The cover protects a servo motor's encoder and carries the socket for its cable. Datum: the cover's front rim, rearward positive; x across, y up from the shaft axis.
- Bracket: 39.6 mm square, 1 mm ahead, with a gasket between. Two 4.5 mm posts reach +3.6 at ±(−10.6, 15.9); M2.5 screws in 3.3 mm metal sleeves run from them to the rear.
- M3 heads, 5.5 mm across, at (−17, 15.5) and each quarter turn, reach +1.5.
- Inside: encoder 32.4 mm across; a harness plug reaches +18.4 and is fitted last, from behind.
- Socket on top: stem 12 × 5.7 with an O-ring; its latches' barbs lie 11.1 mm below its seat. The plug's M2 screws, at 17 × 8, will be undone often.
- Room: 40 mm wide, seat at most 39 mm above the axis.
- IP67, about 100 °C, flame-rated; 100,000 a year.

The harness is plugged in last, so the cover is open at the rear for a separate lid. That opening also lets the mould's core draw out. PBT-GF30 with a V0 rating is moulded with 1.8 mm walls, 21.2 mm long, which leaves room behind the plug for its wires.

Pockets 3.6 mm deep sit on the bracket's posts. They locate the cover and set the gasket's gap. Holes of 3.4 mm take the sleeves, so screw preload bypasses the plastic. The four corners are notched round the M3 heads.

A hump rises to 25.5 mm and a turret to 34.5 mm, turned 32°. The hump's inner roof lies about 10.9 mm below the turret's top, so the barbs at 11.1 mm can snap out under it. The port starts with a 20° lead-in, which eases the O-ring past its edge. Four 3 mm holes take brass inserts, since threads in plastic would wear. Pilot holes for the lid's screws lie outside the lid's seal.

The part in FreeCAD (millimetres):

```python
"""Encoder cover."""

import math
import FreeCAD as App
import Part
from FreeCAD import Vector

FLANGE = 40
LEAD_IN = 0.3
DRAFT = 1
POST_D = 4.5
POST_H = 4.6
GASKET_GAP, WALL, LIP = 1, 1.8, 0.8
LID_GASKET_GAP = 1
COVER, COVER_L, COVER_R = 39, 21.2, 2.5
HUMP_W, HUMP_Y, HUMP_R, HUMP_DRAFT = 17, 25.5, 1, 2
CREST_W, CREST_Y, CREST_L = 8.4, 31.5, 8
NOTCH_AT, NOTCH_L, NOTCH_R, NOTCH_BLEND = (-14.1, 11.7), 10, 2, 0.5
TURRET_Y, TURRET_ANGLE, TURRET_R, TURRET_Z = 34.5, 32, 2.5, COVER_L / 2
INSERT_SPAN = (17, 8)
INSERT_D = 3
INSERT_L = 4
INSERT_CORES = (8, 14)  # depth of the insert holes over and beside the hump
PORT_L, PORT_W, PORT_R, PORT_DRAFT = 12.2, 5.9, 2, 0.5
PORT_LEAD_ANGLE = 20  # lead-in for the socket's O-ring
COVER_SCREW_AT = (-10.6, 15.9)
SLEEVE_OD = 3.3
COVER_HOLE = SLEEVE_OD + 0.1
COLUMN_D = 5.2
STOP_Y = 16.7
LID_SCREW_SPAN = (34.4, 26)
LID_PILOT = 1.4
LID_PILOT_DEEP = 10
LID_SEAT_D = 3.2
CREST_SCREW_AT, CREST_PILOT_DEEP = (0, 28), 5.3  # keeps the lid on its gasket at the hump


def turned_by(point, angle):
    c, s = math.cos(math.radians(angle)), math.sin(math.radians(angle))
    return point[0] * c - point[1] * s, point[0] * s + point[1] * c


def around(point, count):
    return [turned_by(point, k * 360 / count) for k in range(count)]


def grid(span_x, span_y):
    return [(i * span_x / 2, j * span_y / 2) for i in (-1, 1) for j in (-1, 1)]


def above(y, z):
    """The plane at height y over the axis, with its x across the motor."""
    return App.Placement(Vector(0, y, z), App.Rotation(Vector(1, 0, 0), -90))


COVER_HOLES = around(COVER_SCREW_AT, 2)
LID_HOLES = grid(*LID_SCREW_SPAN)
TURRET = above(TURRET_Y, TURRET_Z) * App.Placement(Vector(), App.Rotation(Vector(0, 0, 1), TURRET_ANGLE))


def rounded(corners, z, inset=0.0):
    """Wire through counter-clockwise corners (x, y, radius); the radius of a hollow corner is negative."""
    points = [Vector(x, y, z) for x, y, _ in corners]
    count = len(points)
    arcs = []
    for k in range(count):
        radius = corners[k][2]
        before = (points[k] - points[k - 1]).normalize()
        after = (points[(k + 1) % count] - points[k]).normalize()
        n1, n2 = Vector(-before.y, before.x, 0), Vector(-after.y, after.x, 0)
        middle = n1 + n2
        centre = points[k] + middle * (radius / (1 + n1.dot(n2)))
        middle.normalize()
        arcs.append([centre - n * (radius - inset) for n in (n1, middle, n2)])
    edges = []
    for k in range(count):
        if corners[k][2]:
            edges.append(Part.Arc(*arcs[k]).toShape())
        edges.append(Part.LineSegment(arcs[k][2], arcs[(k + 1) % count][0]).toShape())
    return Part.Wire(edges)


def extruded(corners, z, height, taper=0.0):
    """Solid on a rounded outline, narrowing by the taper angle."""
    if not taper:
        return Part.Face(rounded(corners, z)).extrude(Vector(0, 0, height))
    inset = abs(height) * math.tan(math.radians(taper))
    return Part.makeLoft([rounded(corners, z), rounded(corners, z + height, inset)], True, True)


def rectangle(width, height, radius, x=0.0, y=0.0):
    w, h = width / 2, height / 2
    return [(x - w, y - h, radius), (x + w, y - h, radius), (x + w, y + h, radius), (x - w, y + h, radius)]


def corner_cuts(at, radius, height):
    """Four like corners, each open outward from its inner point."""
    size = FLANGE / 2
    corner = extruded(rectangle(size, size, radius, at[0] - size / 2, at[1] + size / 2), 0, height, DRAFT)
    return [corner.rotated(Vector(0, 0, 0), Vector(0, 0, 1), k * 90) for k in range(4)]


def crest_outline():
    """The narrow step behind the turret."""
    depth = CREST_Y - HUMP_Y + 1
    foot = (CREST_W + 0.4) / 2
    top = foot - depth * math.tan(math.radians(HUMP_DRAFT))
    return [(-foot, CREST_Y - depth, 0), (foot, CREST_Y - depth, 0), (top, CREST_Y, HUMP_R), (-top, CREST_Y, HUMP_R)]


def cover_outline(inset=0.0):
    """Body and hump seen from the rear."""
    side, radius = COVER / 2 - inset, max(COVER_R - inset, 0.8)
    half, top = HUMP_W / 2 - inset - 0.1, HUMP_Y - inset
    foot = half + math.tan(math.radians(HUMP_DRAFT)) * (top - side)
    bend = HUMP_R if inset < WALL else 0.8
    return [
        (side, -side, radius),
        (side, side, radius),
        (foot, side, -bend),
        (half, top, bend),
        (-half, top, bend),
        (-foot, side, -bend),
        (-side, side, radius),
        (-side, -side, radius),
    ]


def lid_seats(z, height):
    """The lid screws' seats, open to the cover's sides."""
    seats = []
    r = LID_SEAT_D / 2
    for x, y in LID_HOLES:
        side = math.copysign(COVER / 2, x)
        start, end = Vector(x, y - r, z), Vector(x, y + r, z)
        arc = Part.Arc(start, Vector(x - math.copysign(r, x), y, z), end).toShape()
        sides = Part.makePolygon([end, Vector(side, y + r, z), Vector(side, y - r, z), start])
        seats.append(Part.Face(Part.Wire([arc] + sides.Edges)).extrude(Vector(0, 0, height)))
    return seats


def lid_pilots():
    """Blind holes for the lid's screws, all outside its gasket."""
    pilots = []
    for (x, y), deep in (*[(at, LID_PILOT_DEEP) for at in LID_HOLES], (CREST_SCREW_AT, CREST_PILOT_DEEP)):
        pilots.append(Part.makeCone(LID_PILOT / 2 - deep / 100, LID_PILOT / 2, deep, Vector(x, y, COVER_L - deep)))
    return pilots


def turret_holes():
    """The socket's port with its lead-in, and the four insert holes."""
    port = extruded(rectangle(PORT_L, PORT_W, PORT_R), 0, HUMP_Y - WALL - 1 - TURRET_Y, PORT_DRAFT)
    lead = extruded(
        rectangle(PORT_L + 2 * LEAD_IN, PORT_W + 2 * LEAD_IN, PORT_R + LEAD_IN),
        0,
        -2 * LEAD_IN / math.tan(math.radians(PORT_LEAD_ANGLE)),
        PORT_LEAD_ANGLE,
    )
    holes = [port.fuse(lead)]
    for x, y in grid(*INSERT_SPAN):
        deep = INSERT_CORES[x * y < 0]
        bore = Part.makeCylinder(INSERT_D / 2, INSERT_L, Vector(x, y, -INSERT_L))
        core = Part.makeCone(INSERT_D / 2 - 0.5, INSERT_D / 2 - 0.2, deep, Vector(x, y, -deep))
        holes.append(bore.fuse(core))
    return [hole.transformed(TURRET.toMatrix()) for hole in holes]


def post_pockets():
    """Seats for the bracket's two posts, which locate the cover and limit its gasket's squeeze, and the sleeves' holes."""
    pockets = []
    for x, y in COVER_HOLES:
        seat = Part.makeCone(POST_D / 2 + 0.15, POST_D / 2, POST_H - GASKET_GAP, Vector(x, y, 0))
        hole = Part.makeCone(COVER_HOLE / 2 + 0.08, COVER_HOLE / 2, COVER_L / 2, Vector(x, y, 0))
        pockets.append(seat.fuse(hole))
    return pockets


ledge, shelf = COVER_L - LID_GASKET_GAP, LID_SEAT_D / 2 + WALL - LIP

# the lid bears on these beside the cover screws
band = Part.makeBox(COVER, 2 * STOP_Y, LID_GASKET_GAP, Vector(-COVER / 2, -STOP_Y, ledge))
stops = [Part.makeCylinder(COLUMN_D / 2, LID_GASKET_GAP, Vector(x, y, ledge)).common(band) for x, y in COVER_HOLES]

room = extruded(rectangle(COVER - 2 * WALL, COVER - 2 * WALL, 1), ledge, -ledge, DRAFT / 2)
room = room.fuse(extruded(cover_outline(WALL), ledge, WALL - ledge, DRAFT / 2)).removeSplitter()
inner = (NOTCH_AT[0] + WALL, NOTCH_AT[1] - WALL)
room = room.cut(corner_cuts(inner, NOTCH_R + WALL, NOTCH_L + WALL))
column_z = POST_H - GASKET_GAP
room = room.cut([
    Part.makeCone(COLUMN_D / 2 + 0.18, COLUMN_D / 2, ledge - column_z, Vector(x, y, column_z))
    for x, y in COVER_HOLES
])
room = room.cut([Part.makeCone(shelf + 0.2, shelf, ledge, Vector(x, y, 0)) for x, y in LID_HOLES])

# the way of the lid's gasket: inside the cover's lip, and inboard of the lid screws' seats
seal = extruded(cover_outline(LIP), ledge, LID_GASKET_GAP)
seal = seal.cut(lid_seats(ledge, LID_GASKET_GAP)).cut(stops)

cover = extruded(cover_outline(), 0, COVER_L)
turret = extruded(
    rectangle(INSERT_SPAN[0] + 2 * TURRET_R, INSERT_SPAN[1] + 2 * TURRET_R, TURRET_R),
    0,
    COVER / 2 - 0.5 - TURRET_Y,
    -DRAFT / 2,
)
cover = cover.fuse(turret.transformed(TURRET.toMatrix())).removeSplitter()
cover = cover.fuse(extruded(crest_outline(), COVER_L - CREST_L, CREST_L)).removeSplitter()
cover = cover.cut(room)
cover = cover.cut(seal)
cover = cover.cut(corner_cuts(NOTCH_AT, NOTCH_R, NOTCH_L)).removeSplitter()
rims = [
    e
    for e in cover.Edges
    if abs(e.CenterOfMass.z - NOTCH_L / 2) < 0.01
    and abs(max(abs(e.CenterOfMass.x), abs(e.CenterOfMass.y)) - COVER / 2) < 0.01
]
cover = cover.makeFillet(NOTCH_BLEND, rims)
cover = cover.cut(turret_holes())
cover = cover.cut(post_pockets())
cover = cover.cut([
    Part.makeCone(COVER_HOLE / 2, COVER_HOLE / 2 + 0.1, COVER_L / 2, Vector(x, y, COVER_L / 2))
    for x, y in COVER_HOLES
])
cover = cover.cut(lid_pilots())

result = cover
Part.show(result)
```
